Wet grass and mud come off the top of a mower's right-hand rubber track and must be kept off the machine. Design the guard above it. Heights are from the floor, x runs forward from the middle axle, and widths are from the machine's centreline.
- The track is 150 mm wide, centred at 415.
- It rounds a sprocket at x -198, height 355, with an outer radius of 121, then slopes down to the front.
- The guard sits along the top edge of a 4 mm side plate whose outer face is at 320. That edge is an arc of radius 1,600 about x -600, height -1,035, from x -318 to 136.
- Leave at least 20 mm for mud, and stay inside a width of 490.
- No working load beyond thrown mud and stones.

Since the side plate's edge is already an arc, the simplest guard continues that arc outward. It is one 3 mm S235 sheet, laser-cut flat and rolled about a single axis to a radius of 1,600 mm. No press tool is needed, and the sheet sits on the edge along its whole length for the weld.

The arc's centre is 1,447 mm from the sprocket's, so the gap to the track is 1,600 − 1,447 − 121 = 32 mm at its tightest.

The sheet starts at the plate's inner face, 316 mm from the centreline, and reaches 456 mm. That leaves at least the outer 34 mm of the track open, which I accept to keep the edge well inside the machine's width. Towards the front the outline curves in to the side plate, so there is no square corner to catch on branches. The rear outer corner stands 130 mm out from the side plate and about 540 mm above the floor, where a square one can catch branches or cut a leg when the mower reverses. I round it to a radius of 20 mm, which the laser cuts with the rest of the outline.

The model, in FreeCAD:

```python
"""Right fender."""

import math
import FreeCAD as App
import Part
from FreeCAD import Vector

PLATE = 4
SHEET = 3
SIDE_Y = 320
INNER_Y = SIDE_Y - PLATE
FENDER_CENTRE, FENDER_R, FENDER_FRONT, FENDER_REAR, FENDER_Y = (-600, -1035), 1600, 136, -318, 456


def tangent_arc(start, end, tangent, steps):
    """Points of the counter-clockwise arc that leaves start along tangent, and its end tangent."""
    normal = Vector(-tangent.y, tangent.x, 0)
    chord = end - start
    centre = start + normal * (chord.dot(chord) / (2 * chord.dot(normal)))
    sweep = math.degrees(2 * math.atan2(chord.dot(normal), chord.dot(tangent)))
    turns = [App.Rotation(Vector(0, 0, 1), sweep * i / steps) for i in range(steps + 1)]
    points = [centre + turn.multVec(start - centre) for turn in turns]
    return points, turns[-1].multVec(tangent)


def radial_section(plan, height):
    """Plan outline on the arch, projected from the arch axis to a level above it."""
    edges = []
    for side in plan:
        points = []
        for p in side:
            angle = math.asin((p.x - FENDER_CENTRE[0]) / FENDER_R)
            points.append(Vector(FENDER_CENTRE[0] + height * math.tan(angle), p.y, FENDER_CENTRE[1] + height))
        if len(points) == 2:
            edges.append(Part.LineSegment(points[0], points[1]).toShape())
        else:
            curve = Part.BSplineCurve()
            curve.interpolate(Points=points, Parameters=[i / (len(points) - 1) for i in range(len(points))])
            edges.append(curve.toShape())
    return Part.Wire(edges)


def make_left_fender():
    inner_rear = Vector(FENDER_REAR, INNER_Y, 0)
    inner_front = Vector(FENDER_FRONT, INNER_Y, 0)
    nose_start = Vector(FENDER_FRONT, INNER_Y + 14, 0)
    flank_start = Vector(62, FENDER_Y - 22, 0)
    flank_end = Vector(-40, FENDER_Y, 0)
    corner = Vector(FENDER_REAR, FENDER_Y - 6, 0)

    nose, nose_tangent = tangent_arc(nose_start, flank_start, Vector(0, 1, 0), 48)
    flank, _ = tangent_arc(flank_start, flank_end, nose_tangent, 36)

    # spares legs and branches in reverse
    slope = math.atan2(flank_end.y - corner.y, flank_end.x - corner.x)
    along = Vector(math.cos(slope), math.sin(slope), 0)
    setback = 20 / math.tan((math.pi / 2 + slope) / 2)
    round_start = corner + along * setback
    round_end = corner - Vector(0, setback, 0)
    rounding, _ = tangent_arc(round_start, round_end, along * -1, 16)

    edge = [flank_end + (round_start - flank_end) * (i / 24) for i in range(25)]
    plan = [
        [inner_rear, inner_front],
        [inner_front, nose_start],
        nose + flank[1:],
        edge,
        rounding,
        [round_end, inner_rear],
    ]

    # the rims of the sheet stand square to the arch
    block = Part.makeLoft([radial_section(plan, 1400), radial_section(plan, 1600)], True, True)
    axis_start = Vector(FENDER_CENTRE[0], 0, FENDER_CENTRE[1])
    outside = Part.makeCylinder(FENDER_R + SHEET, 2 * FENDER_Y, axis_start, Vector(0, 1, 0))
    underside = Part.makeCylinder(FENDER_R, 2 * FENDER_Y, axis_start, Vector(0, 1, 0))
    return block.common(outside).cut(underside).Solids[0]


left = make_left_fender()
fender = left.mirror(Vector(0, 0, 0), Vector(0, 1, 0))

result = fender
Part.show(result)
```
